A crank moves a locking pin in and out of a charging plug; this slider joins the two. Datum in mm: crank axis x = 0, y = 0; crank face z = 0, with the slider on the negative side. The crank's peg is 3 mm thick and 2.8 long on a 2.5 throw. It turns half a turn, from y +2.5 to −2.5, on the negative x side. At each end the slider must stop it just past dead centre. The pin, 4 mm with a 4.7 mm knurl, lies along y at z −7.2, and its knurled end is 2.7 above the crank axis when retracted. Guide walls stand at x ±5.2. Rails support from z −4.9, with 8.4 between them. A motor stall gives 64 N; a plug tug presses the back with about 40 N. When the pin is out, a fixed tongue about 9.6 wide stands behind the slider's foot, its face at z 0, from y −8.7 to −5.3. It runs dry from −30 to +50 °C. 100,000 a year.

Acetal slides on the guides and on the peg without grease, so the part is one small acetal moulding.

The body is 10 mm wide, leaving 0.2 mm to each wall, 8 mm long and 4.5 mm thick. Its back stays 0.2 mm off the crank. A 7.8 mm hub below it passes between the rails and holds the pin in a blind hole of 3.92 mm, so the knurl bites.

The slot across the body is 3.2 mm wide and 2.9 mm deep, open only on the side where the peg swings. Its closed end is centred on the crank's axis. The peg's 0.1 mm of play there lets the crank go asin(0.1 / 2.5), about 2°, past dead centre, and then stops it. The body's play between its drafted guides can add up to 7°. A push on the pin now holds the crank on its stop.

The main tool draws along the pin's hole, and one slide forms the slot.

The part in CadQuery (millimetres):

```python
"""Lock carriage. Its slot lies at y = 0, and the crank's face at z = 30.2."""

import cadquery as cq

DRAFT = 0.5
PIN_D = 4
PIN_Z = 23
KNURL_L = 4.7
HUB_D = 7.8
CARRIAGE_W, CARRIAGE_H, CARRIAGE_FOOT, CARRIAGE_Z, CRANK_Z, PEG_D, PLAY = 10, 8, -4.5, 25.5, 30.2, 3, 0.2


def across(y):
    """The plane at height y, with Z and X as its axes; it faces up."""
    return cq.Workplane("ZX", origin=(0, y, 0))


def carriage_slot():
    """Its closed end stops the crank just past each dead centre."""
    return (
        cq.Workplane("XY", origin=(0, 0, CRANK_Z - 3.1))
        .center(-CARRIAGE_W / 2, 0)
        .slot2D(CARRIAGE_W + PEG_D + PLAY, PEG_D + PLAY)
        .extrude(25)
    )


carriage = (
    across(CARRIAGE_FOOT)
    .moveTo(CARRIAGE_Z, 0)
    .rect(CRANK_Z - PLAY - CARRIAGE_Z, CARRIAGE_W, centered=(False, True))
    .extrude(CARRIAGE_H, taper=DRAFT)
    .moveTo(PIN_Z, 0)
    .circle(HUB_D / 2)
    .extrude(KNURL_L + 1, taper=DRAFT)
    .moveTo(PIN_Z, 0)
    .circle(PIN_D / 2 - 0.04)
    .cutBlind(KNURL_L)
    .cut(carriage_slot())
)

result = carriage
```
